Bolted under a drone's lower frame plate, this part holds a landing leg, a square carbon tube of 25 mm with a 1 mm wall that slopes down at 42°. Take as datum the centre of the screw pattern on the plate's underside: the tube's upper end has its axis 79.5 mm outward and 23 mm down, and the screws, four M4 at 8 mm fore and aft by 4.5 mm to each side, with two 3 mm dowels 5 mm to each side, form a pattern turned 6.5° clockwise from the leg's direction, seen from above. A hard landing pushes up with 295 N at 371 mm outward; 200 a year are needed, as light as possible.

The landing brings 295 N x 371 mm = 109 N m at the screws. I estimate peaks near 350 MPa in a bracket light enough to fly. 6061 yields at about 275 MPa, so this one is milled from 7075, which yields near 500. A test has to confirm the estimate.

An 11.5 mm pad takes the screws and dowels. From there an arm runs out and bends down into a square spigot, 26 mm long and 22.8 mm wide, which leaves 0.1 mm a side for adhesive in the tube. The whole part has that one width, so its profile is cut from the side.

The inner corners under the arm have 12 mm radii, because the landing bends it there. A slot through the arm, a window through the spigot and a 19 mm bore along it take out weight. The 6.5° turn is only in the hole pattern.

The model, in CadQuery:

```python
"""Left leg bracket: x outward, y up; the screw pattern's centre on the plate's underside is at (0, 296, 0)."""

from math import cos, radians, sin
import cadquery as cq

SPLAY = 40
M4_CLEAR = 4.5
BOND = 0.2
DOWEL_SLIP = 3.03
UNDER_Z = 296
BLOCK_HOLES = [(u, v) for u in (-8, 8) for v in (-4.5, 4.5)]  # M4 from below
BLOCK_DOWELS = [(0, -5), (0, 5)]
LEG_SPLAY = 46.5
LEG_SLOPE = 42
LEG = 25
LEG_WALL = 1
LEG_START = (79.5, 273)
LEG_PLUG, LEG_PLUG_L, BRACKET_PAD = LEG - 2 * LEG_WALL - BOND, 26, 11.5
BRACKET_BORE = (19, 44)


def heading(angle):
    return cq.Vector(cos(radians(angle)), sin(radians(angle)), 0)


def leg_twist(angle):
    """How far the leg's direction is turned from the screw pattern's."""
    return (LEG_SPLAY - SPLAY) * (1 if sin(radians(2 * angle)) > 0 else -1)


def on_leg(s, t):
    """A point of the leg's plane, s down the tube and t above its axis."""
    c, n = cos(radians(LEG_SLOPE)), sin(radians(LEG_SLOPE))
    return (LEG_START[0] + s * c + t * n, LEG_START[1] - s * n + t * c)


def outline(points, radius=0):
    """A polygon with rounded corners; a corner's third number is its own radius."""
    corners = [p[:2] for p in points]
    shape = cq.Sketch().polygon([*corners, corners[0]])
    for p in points:
        if r := (p[2] if len(p) > 2 else radius):
            shape = shape.reset().vertices(cq.selectors.NearestToPointSelector((*p[:2], 0))).fillet(r)
    return shape.reset()


def bracket_holes(twist, holes, d):
    """The screw or dowel holes of the bracket's pad, from the plate's underside down."""
    return (
        cq.Workplane("XZ", origin=(0, UNDER_Z, 0))
        .transformed(rotate=(0, 0, twist))
        .pushPoints(holes)
        .circle(d / 2)
        .extrude(BRACKET_PAD + 2)
    )


twist = leg_twist(SPLAY)

pad, half, plug = UNDER_Z - BRACKET_PAD, LEG / 2, LEG_PLUG / 2
spigot = [on_leg(0, -half), on_leg(0, -plug), (*on_leg(LEG_PLUG_L, -plug), 1.5), (*on_leg(LEG_PLUG_L, plug), 1.5), on_leg(0, plug), on_leg(0, half)]
profile = outline([(-13, UNDER_Z), (-13, pad, 1), (14, pad, 12), (*on_leg(-24, -half), 12), *spigot, (on_leg(-19, half)[0], UNDER_Z, 14)])
window = outline([on_leg(s, t) for s, t in ((2, 2.5 - plug), (LEG_PLUG_L - 2.5, 2.5 - plug), (LEG_PLUG_L - 2.5, plug - 2.5), (2, plug - 2.5))], 3.5)

base = cq.Workplane("XY", origin=(0, 0, -plug))
lightening = base.placeSketch(window).extrude(LEG_PLUG, combine=False)
slot = base.center(43, UNDER_Z - 6.5).slot2D(44, 7).extrude(LEG_PLUG, combine=False)

bore_d, bore_depth = BRACKET_BORE
bore = (
    cq.Workplane(cq.Plane(origin=(*on_leg(LEG_PLUG_L, 0), 0), xDir=(0, 0, 1), normal=heading(-LEG_SLOPE)))
    .circle(bore_d / 2)
    .extrude(-bore_depth)
)

bracket = (
    cq.Workplane("XY", origin=(0, 0, -plug))
    .placeSketch(profile)
    .extrude(LEG_PLUG)
    .cut(lightening)
    .cut(slot)
    .cut(bore)
    .cut(bracket_holes(twist, BLOCK_HOLES, M4_CLEAR))
    .cut(bracket_holes(twist, BLOCK_DOWELS, DOWEL_SLIP))
)

result = bracket
```
